- An upright wall inside a tissue processor's cabinet. It parts nine concealed reagent bottles from the front ones and props the shelf above.
- Datum: ground, cabinet front, middle plane.
- Base top at 70 mm; shelf underside at 743 mm. Both have screw holes 333 mm from the front: the base in the middle and 260 mm either side, the shelf 30 mm right of the middle and 260 mm either side.
- Behind: a tub's flat front wall lies against the bulkhead, 351.5 mm from the front, up to 420 mm high. It is held at points 304 mm either side of the middle, 355 mm up.
- In front: a small bottle shelf hangs on it at 160 and 300 mm right of the middle, 383 mm up, with two 5 kg bottles.
- Eleven hoses, 9 or 14 mm thick, cross at about 706 mm height, up to 280 mm from the middle.
- Room: side flanges begin 325 mm from the middle; a tray opening ends 319 mm from the front.
- Load: about half of the 165 kg that does not stand on the base, 800 N.
- Solvent vapour. 400 a year.

This wall is a prop and a divider at once, so it is one 1.5 mm sheet bent to a shallow pan: 640 mm wide, 673 mm high, with a flange along each edge. All four point forward, because the tub lies flat against the rear face. The lower one ends 3 mm short of the tray's opening. Three screws in it and three in the upper one tie the wall to base and shelf.

The hoses pass through one window, 570 x 54 mm, centred at 705 mm. That leaves 35 mm of sheet at each side to carry the shelf: 800 / (2 x 35 x 1.5) = 7.6 MPa. But a flat sheet so thin and tall buckles long before it yields: hinged at top and bottom, at pi² x 210 000 x (640 x 1.5³ / 12) / 673² = 820 N, hardly more than the load, and the window lowers that. Tub and bottle shelf steady it only at four points. With plain upright edges, the wall would be too weak a prop. So both have a 15 mm flange, bent forward between the other two. Each edge with its 35 mm strip then has a second moment of about 1140 mm⁴ and holds pi² x 210 000 x 1140 / 673² = 5200 N against its 400 N.

The bottle shelf hangs on two M4 studs pressed in from behind. They end flush there, since the tub covers them, and their nuts go on from the front. Holes at 355 mm height let the tub be screwed on from the front too.

The sheet is laser cut and bent from galvanised stock, so this hidden part needs no paint. The laser leaves the window's edge bare, though, and hoses that sag or stir would chafe on it; seven of them turn down about 2 mm from its lower edge. So a push-on nylon edge strip, 1.23 m long and slotted to follow the corners, goes on before the hoses go in.

The part in CadQuery (millimetres):

```python
"""Bulkhead. Parts the concealed bottles from the front ones; the lines pass through its window."""

import cadquery as cq

SIDES = (-1, 1)

FLOOR = 70
T = 1.5
THICK = 2
SIDE_FLANGE = 15
CORNER = 2 * T + 1                              # every flange ends so far from the sheet's corners
CLEAR, PILOT = 5, 3.3                           # holes for 4.2 tapping screws
SHELF, BULKHEAD = 745, 350
TUB_SCREW_Z = 285
FLUSH_Z = 400
FOOT_SCREWS = [(x, BULKHEAD - 17) for x in (-260, 0, 260)]
SHELF_SCREWS = [(x, BULKHEAD - 17) for x in (-260, 30, 260)]
FLUSH_STUDS = [(x, FLUSH_Z - 17) for x in (160, 300)]
TUB_SCREWS = [(304 * s, FLOOR + TUB_SCREW_Z) for s in SIDES]

top = SHELF - THICK

# Sheet with a flange along the floor and one under the shelf
inside = (
    cq.Workplane("XY", origin=(0, BULKHEAD - 28, FLOOR + T))
    .box(640, 28, top - FLOOR - 2 * T, centered=(True, False, False))
    .edges("|X and >Y")
    .fillet(T)
)
part = (
    cq.Workplane("XY", origin=(0, BULKHEAD - 28, FLOOR))
    .box(640 - 2 * CORNER, 28 + T, top - FLOOR, centered=(True, False, False))
    .edges("|X and >Y")
    .fillet(2 * T)
    .cut(inside)
)

# Flanges on the upright edges, which keep the sheet from buckling
between = (
    cq.Workplane("XY", origin=(0, BULKHEAD + T - SIDE_FLANGE, FLOOR + CORNER))
    .box(640 - 2 * T, SIDE_FLANGE - T, top - FLOOR - 2 * CORNER, centered=(True, False, False))
    .edges("|Z and >Y")
    .fillet(T)
)
uprights = (
    cq.Workplane("XY", origin=(0, BULKHEAD + T - SIDE_FLANGE, FLOOR + CORNER))
    .box(640, SIDE_FLANGE, top - FLOOR - 2 * CORNER, centered=(True, False, False))
    .edges("|Z and >Y")
    .fillet(2 * T)
    .cut(between)
)
part = part.union(uprights)

# Window for the lines; a push-on nylon strip covers its edge
window = (
    cq.Workplane("XZ", origin=(0, BULKHEAD + T, 705))
    .rect(570, 54)
    .extrude(THICK)
    .edges("|Y")
    .fillet(10)
)

# Holes in the flanges
foot_holes = (
    cq.Workplane("XY", origin=(0, 0, FLOOR))
    .pushPoints(FOOT_SCREWS)
    .circle(CLEAR / 2)
    .extrude(THICK)
)
shelf_holes = (
    cq.Workplane("XY", origin=(0, 0, top))
    .pushPoints(SHELF_SCREWS)
    .circle(PILOT / 2)
    .extrude(-THICK)
)

# Holes in the upright sheet
back = cq.Workplane("XZ", origin=(0, BULKHEAD + T, 0))
tub_holes = back.pushPoints(TUB_SCREWS).circle(CLEAR / 2).extrude(THICK)
stud_holes = back.pushPoints(FLUSH_STUDS).circle(4 / 2).extrude(THICK)

result = (
    part.cut(window)
    .cut(foot_holes)
    .cut(tub_holes)
    .cut(shelf_holes)
    .cut(stud_holes)
)
```
